- Closes the belt room in the cheek of a robot's wrist fork.
- Datum: the cheek's flat rim, z outward; pulley axes at x = 0 and x = −208 mm.
- Rim: between two rounded outlines, outer radii 74 and 72 mm, inner 60 and 58 mm, joined by tangents.
- M5 threads, 12 deep: radius 67 mm about x = 0 at ±25° and ±75°; radius 65 mm about x = −208 at 100°, 153°, 207° and 260°; and at x = −60 and −140, y = ±66 mm.
- Inside: belt and pulleys to 40 mm radius, z = 15 mm; a tension roller of 33 mm radius about x = −104, y = 14 mm, also to z = 15 mm; screw heads on both axes reach z = 20 mm, and one near the middle z = 23 mm.
- Outside: stay below z = 72 mm. The wrist enters car bodies and must not catch.
- Spatter, splashes, knocks. Belt inspection without removal.
- 3,000 a year.

A smooth dome that survives knocks suits sand casting in A356; pressed sheet would dent onto the belt. At 3,000 a year one pattern and core are soon paid for.

The hollow is 25 mm deep and clears the tallest screw head by 2 mm. The outside rises to 37 mm, with sides that lean in ever more toward the top, so an edge of sheet metal slides off. The top is 12 mm thick and has room for an M16x1.5 inspection plug. The plug's seat is sunk 6 mm: in a seat of 3 mm its 5 mm head would stand 2 mm proud and could catch on sheet metal. At 6 mm the head lies 1 mm under the surface, and 6 mm of thread are left, four turns. The plug's 12 mm shank ends at z = 19 mm, 4 mm above the pulley.

The joint face is milled flat for sealant and matches the rim's outline. Twelve M5 screws follow it. Their heads sit 7 mm above the joint in 15 mm counterbores that just break out at the side. About 3 mm of wall is left toward the belt room.

The outline is the same above and below its long axis, so one pattern serves both cheeks.

The part in build123d (millimetres):

```python
"""Fork cover."""

import math
from collections import namedtuple
from functools import cache
from build123d import *

LEAD = 0.8  # lead-in of seats
PITCH = {3: 0.5, 4: 0.7, 5: 0.8, 6: 1, 8: 1.25, 10: 1.5, 12: 1.75, 16: 2, 20: 2.5, 24: 3}
CLEAR = {3: 3.4, 4: 4.5, 5: 5.5, 6: 6.6, 8: 9, 10: 11, 12: 13.5, 16: 17.5, 20: 22, 24: 26}
FINE_PITCH = 1.5
WAYS = {"+X": Vector(1, 0, 0), "-X": Vector(-1, 0, 0), "+Y": Vector(0, 1, 0), "-Y": Vector(0, -1, 0), "+Z": Vector(0, 0, 1), "-Z": Vector(0, 0, -1)}
Seat = namedtuple("Seat", "name way floor d height cored mouth", defaults=[0, None])  # mouth: height of a fit's lead-in
Flat = namedtuple("Flat", "name way floor length width height")
Holes = namedtuple("Holes", "name way points d depth kind sink through fine", defaults=["drill", None, False, False])  # sink: counterbore (d, height)
Groove = namedtuple("Groove", "name way floor d width height")
Round = namedtuple("Round", "start outside inside lead", defaults=[(), 0.5])  # steps as (diameter, up to z)
FLAT_CORNER = 11


def facing(way, origin=(0, 0, 0)):
    """The plane at origin that looks that way."""
    return Plane(origin, x_dir=(0, 1, 0) if "X" in way else (1, 0, 0), z_dir=WAYS[way])


def stand(way, origin=(0, 0, 0), turn=0):
    """Places a piece's z axis that way."""
    return facing(way, origin).location * Rot(0, 0, turn)


def polar(radius, angle):
    return radius * math.cos(math.radians(angle)), radius * math.sin(math.radians(angle))


def outline(corners):
    """A sketch from corners (u, v) or (u, v, radius)."""
    if sum(a[0] * b[1] - a[1] * b[0] for a, b in zip(corners, [*corners[1:], corners[0]])) < 0:
        corners = corners[::-1]
    with BuildSketch() as sketch:
        Polygon(*[c[:2] for c in corners], align=None)
        for c in corners:
            if len(c) > 2:
                fillet(sketch.vertices().sort_by_distance((*c[:2], 0))[0], c[2])
    return sketch.sketch


def prism(axis, corners, start, end):
    """An outline drawn in (y, z), (x, z) or (x, y), extruded along X, Y or Z."""
    plane = {"X": Plane.YZ.offset(start), "Y": Plane.XZ.offset(-end), "Z": Plane.XY.offset(start)}[axis]
    with BuildPart() as part:
        extrude(plane * outline(corners), end - start, dir=plane.z_dir)
    return part.part


def revolved(corners):
    """An outline drawn in (r, z), revolved about Z."""
    with BuildPart() as part:
        revolve(Plane.XZ * outline(corners), Axis.Z)
    return part.part


def contour(start, steps, lead, inside=False):
    """The (r, z) line of a stepped shaft or bore, with every standing edge chamfered."""
    side, line = -1 if inside else 1, []
    for k, (d, end) in enumerate(steps):
        rise = [side * (d - steps[n][0]) / 2 if 0 <= n < len(steps) else lead for n in (k - 1, k + 1)]
        first, last = (min(lead, r) if r > 0.2 else 0 for r in rise)
        line += [(d / 2 - side * first, start), (d / 2, start + first)] if first else [(d / 2, start)]
        line += [(d / 2, end - last), (d / 2 - side * last, end)] if last else [(d / 2, end)]
        start = end
    return [p for p, before in zip(line, [None, *line]) if before is None or math.dist(p, before) > 1e-6]


def turned(shape):
    """A stepped round piece about Z."""
    bore = contour(shape.start, shape.inside, shape.lead, True) if shape.inside else [(0, shape.start), (0, shape.outside[-1][1])]
    return revolved(contour(shape.start, shape.outside, shape.lead) + bore[::-1])


def sleeve(bore, d, start, end, lead=0):
    return turned(Round(start, [(d, end)], [(bore, end)], lead))


def pitch_of(holes):
    return FINE_PITCH if holes.fine else PITCH[holes.d]


def plug_holes(name, way, points, depth, sink=None):
    """Through holes M16x1.5 for screw plugs."""
    return Holes(name, way, points, 16, depth, "tap", sink, True, True)


def cutters(features):
    """The solids that machined features take away."""
    solids = []
    for f in features:
        if isinstance(f, Seat):
            r = f.d / 2
            rim = [(r, f.mouth - LEAD), (r + LEAD, f.mouth), (r, f.mouth + LEAD)] if f.mouth else []
            top = max(f.height, f.mouth + 2 * LEAD) if f.mouth else f.height
            solids.append(stand(f.way, f.floor) * revolved([(0, 0), (r, 0), *rim, (r, top), (0, top)]))
        elif isinstance(f, Groove):
            solids.append(stand(f.way, f.floor) * sleeve(f.d - 2 * f.width, f.d, 0, f.height))
        elif isinstance(f, Flat):
            corners = [(u * f.length / 2, v * f.width / 2, FLAT_CORNER) for u, v in ((1, 1), (-1, 1), (-1, -1), (1, -1))]
            solids.append(stand(f.way, f.floor) * prism("Z", corners, 0, f.height))
        else:
            r, (sink, above) = f.d / 2, f.sink or (f.d, 0)
            wall = [(r, -f.depth), (0, -f.depth)]
            if f.kind == "tap" and not f.through:
                core, end = (f.d - pitch_of(f)) / 2, -f.depth - 3 * pitch_of(f)
                wall = [(r, -f.depth), (core, -f.depth), (core, end), (0, end)]
            mouth = [(0, above), (sink / 2, above), (sink / 2, 0), (r, 0)] if sink > f.d else [(0, above), (r, above)]
            hole = revolved(mouth + wall)
            solids += [stand(f.way, p) * hole for p in f.points]
    return solids


BEVEL_APEX = -208  # x of the rear pulley's axis
CHEEK_RIM = 128
COVER_TOP = 165
CHEEK_FRONT_R, CHEEK_REAR_R, POCKET_R = 74, 72, 58
COVER_SPOTS = [*[polar(CHEEK_FRONT_R - 7, a) for a in (-75, -25, 25, 75)], *[(BEVEL_APEX + polar(CHEEK_REAR_R - 7, a)[0], polar(CHEEK_REAR_R - 7, a)[1]) for a in (100, 153, 207, 260)],
               *[(x, s * 66) for x in (-60, -140) for s in (-1, 1)]]


def cheek_outline(front, rear):
    """Two circles and their tangents."""
    lean = math.degrees(math.asin((front - rear) / -BEVEL_APEX))
    a, b = Vector(polar(front, 90 + lean)), Vector(polar(rear, 90 + lean)) + Vector(BEVEL_APEX, 0)
    with BuildSketch() as sketch:
        with BuildLine():
            ThreePointArc((a.X, -a.Y), (front, 0), a)
            Line(a, b)
            ThreePointArc(b, (BEVEL_APEX - rear, 0), (b.X, -b.Y))
            Line((b.X, -b.Y), (a.X, -a.Y))
        make_face()
    return sketch.sketch


COVER_HEIGHT, COVER_SEAT = COVER_TOP - CHEEK_RIM, 7
FORK_COVER_CUTS = [
    Flat("joint face", "-Z", (BEVEL_APEX / 2, 0, 0), 380, 170, 3),
    Holes("cover screws", "+Z", [(*p, COVER_SEAT) for p in COVER_SPOTS], CLEAR[5], COVER_SEAT, sink=(15, 26)),
    plug_holes("inspection plug", "+Z", [(-30, 0, COVER_HEIGHT - 6)], 10, (26, 7)),  # its 5 mm head lies 1 mm under the top
]


@cache
def fork_cover_skin():
    with BuildPart() as cover:
        loft([Plane.XY.offset(z) * cheek_outline(CHEEK_FRONT_R - inset, CHEEK_REAR_R - inset) for z, inset in ((-3, 0), (8, 1.8), (20, 6), (30, 17), (35, 31), (COVER_HEIGHT, 48))])
    return cover.part


@cache
def fork_cover_room():
    with BuildPart() as room:
        loft([Plane.XY.offset(z) * cheek_outline(r + 2, r) for z, r in ((-4, POCKET_R - 2), (16, POCKET_R - 5), (25, POCKET_R - 14))], ruled=True)
    return room.part


blank = fork_cover_skin() - fork_cover_room()
features = FORK_COVER_CUTS

with BuildPart() as part:
    add(blank, clean=False)
    for holes in (False, True):
        if solids := cutters([f for f in features if isinstance(f, Holes) == holes]):
            add(solids, clean=False, mode=Mode.SUBTRACT)

result = part.part
```
